At the back of a gas-tight chamber filled with argon, fine metal powder and stray laser light, an opening lets the powder-spreading carriage be taken out for service. It needs a removable cover.

- Datum: the chamber floor's top face, at the middle of the opening.
- The opening is 860 mm wide and 200 mm high. Its frame's flat face is 900 mm wide and reaches from -30 to 220 mm.
- M6 threads: at ±84, ±252 and ±420 mm, at heights of -15 and 210 mm; and at ±440 mm, at a height of 125 mm.
- A sponge gasket covers the frame's face. It is 3 mm thick and must be pressed evenly to 2 mm.
- Gas pressure reaches 50 mbar.
- One person handles the cover.
- 40 a year.

A soft gasket seals only as evenly as the cover is flat, so I choose a stiff plate over a folded sheet. It matches the frame, 900 x 250 mm, and is 12 mm thick.

At 50 mbar the gas pushes on the opening with 0.86 x 0.2 x 5,000 = 860 N. Between the upper and lower screw rows, 225 mm apart, the plate bulges by only about 0.02 mm, and the gasket's 1 mm of squeeze doesn't notice. Solid metal also stops stray laser light.

In 6061 the cover weighs 900 x 250 x 12 mm x 2.7 g/cm³ = 7.3 kg, which one person can hold while starting the screws. Steel would weigh about 21 kg.

The plate is laser-cut with 5 mm corners and drilled with fourteen 6.6 mm holes. It needs no milling, as the gasket takes up the rolled surface.

Sponge alone can't stop the plate at 2 mm. An M6 screw moves 1 mm a turn, so one turn too many squeezes the sponge to 1 mm there, and unevenly. So each of the fourteen screws passes through a steel ring, 2 mm thick, 6.6 mm inside and 12 mm outside, on which the plate comes to rest. The rings are supplied with the cover, and I ask the gasket's designer for a 12 mm hole at each screw to hold them. The screws can then be drawn tight, and at least 4 mm of sponge still seals between ring and opening.

The model, in OpenSCAD:

```openscad
// Rear hatch, as it stands in the chamber: x from the middle of the opening, z up from the floor's top face.
// The origin lies inside the chamber, 560 mm in front of the frame's face; y runs out through the opening.

$fn = 96;

WALL = 20;
FLOOR_T = 30;
ROOM_X = 430;
ROOM_REAR = 560;
LOW_H = 200;
GASKET_T = 2;  // squeezed; a steel ring this thick at each screw stops the plate
HATCH_T = 12;
CLEARANCE = 6.6;  // M6
CORNER_R = 5;

OUTER_X = ROOM_X + WALL;
HATCH_Z = [-FLOOR_T, LOW_H + WALL];
HATCH_SCREWS = [  // x, z
    for (k = [0:5], z = [-FLOOR_T / 2, LOW_H + WALL / 2]) [(k - 2.5) * 168, z],
    for (s = [-1, 1]) [s * (ROOM_X + WALL / 2), 125]
];

// Rectangle with round corners, centred.
module rounded_rectangle(size, r) {
    offset(r = r)
        square([size[0] - 2 * r, size[1] - 2 * r], center = true);
}

module hatch() {
    translate([0, ROOM_REAR + GASKET_T + HATCH_T, 0])
        rotate([90, 0, 0])
            linear_extrude(height = HATCH_T)
                difference() {
                    translate([0, (HATCH_Z[0] + HATCH_Z[1]) / 2])
                        rounded_rectangle([2 * OUTER_X, HATCH_Z[1] - HATCH_Z[0]], CORNER_R);
                    for (place = HATCH_SCREWS)
                        translate(place)
                            circle(d = CLEARANCE);
                }
}

hatch();
```
